- Holds a liquid container sideways and down on a vehicle's deck, one of four.
- Datum: the deck's top, at the container's side face; distances outward.
- Container: its foot ring's top is 112 mm up. Containers differ by about 5 mm.
- Deck: 4 mm steel with two M12 bolts, 28 and 66 mm out, in slots that allow 12 mm of sideways setting.
- A steel bar, 30 mm wide, will be welded on top of the clamp with its underside 122 mm up. Its screw presses on the ring 8 mm inside the face, 41 mm to one side of the bolts' line.
- Load: 2 kN upward at the screw, when the full container bounces.
- Free deck: 200 mm outward.
- 400 a year, outdoors.

A single bend gives both things I need: an upright that stops the container and a foot for the bolts. The upright stands edge-on to the container, 1 mm off it, so side loads run along the sheet. At 87 mm wide it hardly bends under them.

The weak place is the foot. The screw pulls up 41 mm beside the bolts, which makes 82 Nm. It also pulls 36 mm inside the inner bolt, beyond the foot's edge, so nearly all of this lands on the inner bolt's half of the foot. There 46 mm less a 13.5 mm hole leaves 32.5 mm of width. At 6 mm thick that gives 82,000 / (32.5 × 6² / 6) = 421 MPa. The sheet is S355, which yields at 355 MPa, so the bare foot would be too weak by about a fifth.

So a plate of S355, 10 mm thick and 87 × 46 mm, lies on top of the foot, under both bolt heads. It runs from 2 mm short of the bend to 4 mm short of the foot's free edge, where a fillet weld holds it. Even alone the plate carries the moment at 82,000 / (32.5 × 10² / 6) = 151 MPa. If the clamp tips on its outer edge, the pull on the inner bolt's half grows to 2 × 96 / 60 = 3.2 kN, which makes 131 Nm. The plate alone then bears 242 MPa, still below its yield. I ask the deck's designer for bolts 10 mm longer, M12 × 40.

The foot is 66 mm deep and reaches 22 mm past the bolts. The upright's top edge lies 122 mm up, ready for the bar, and its outer edge slopes in slightly. Laser, one bend, weld, powder coat.

CAD program (OpenSCAD, mm):

```openscad
// Pallet clamp. x runs outward from the container's middle, 400 mm inside its side face; y runs up from the deck's top; the foot lies toward -z.

$fn = 96;

T = 6;         // thickness of the sheet
BEND_R = 8;    // inside radius
CLEAR = 13.5;  // M12
CLAMP_BOLTS = [428, 466];
JAW_Z = 122;
TANK_W = 800;
PLATE_T = 10;  // stiffens the foot under the bolt heads
eps = 0.01;

x = TANK_W / 2;
foot = T + BEND_R;
width = 87;
sole = 52;     // flat length of the foot

function arc(r, from, to, n = $fn / 4) =
    [for (i = [0:n]) let (a = from + (to - from) * i / n) r * [cos(a), sin(a)]];

module jaw() {
    corners = [[x + 1, foot], [x + 88, foot], [x + 80, JAW_Z], [x + 1, JAW_Z]];
    linear_extrude(T)
        hull() {
            offset(r = 6) offset(delta = -6) polygon(corners);
            // only the outer top corner is round
            polygon([corners[0], corners[1], corners[3]]);
        }
}

// Section of the bend, the foot and its plate: y to the right, z up
module foot_section() {
    translate([foot, -BEND_R])
        polygon(concat(
            arc(foot, 90, 180),
            [[-foot, -sole], [-BEND_R, -sole]],
            arc(BEND_R, 180, 90)
        ));
    // leaves 4 of the foot free for its weld
    translate([T - eps, -BEND_R - 48])
        square([PLATE_T + eps, 46]);
}

difference() {
    union() {
        jaw();
        translate([x + 1, 0, 0])
            rotate([90, 0, 90])
                linear_extrude(width) foot_section();
    }
    for (u = CLAMP_BOLTS)
        translate([u, -eps, -BEND_R - 30])
            rotate([-90, 0, 0])
                cylinder(d = CLEAR, h = PLATE_T + T + 2 * eps);
}
```
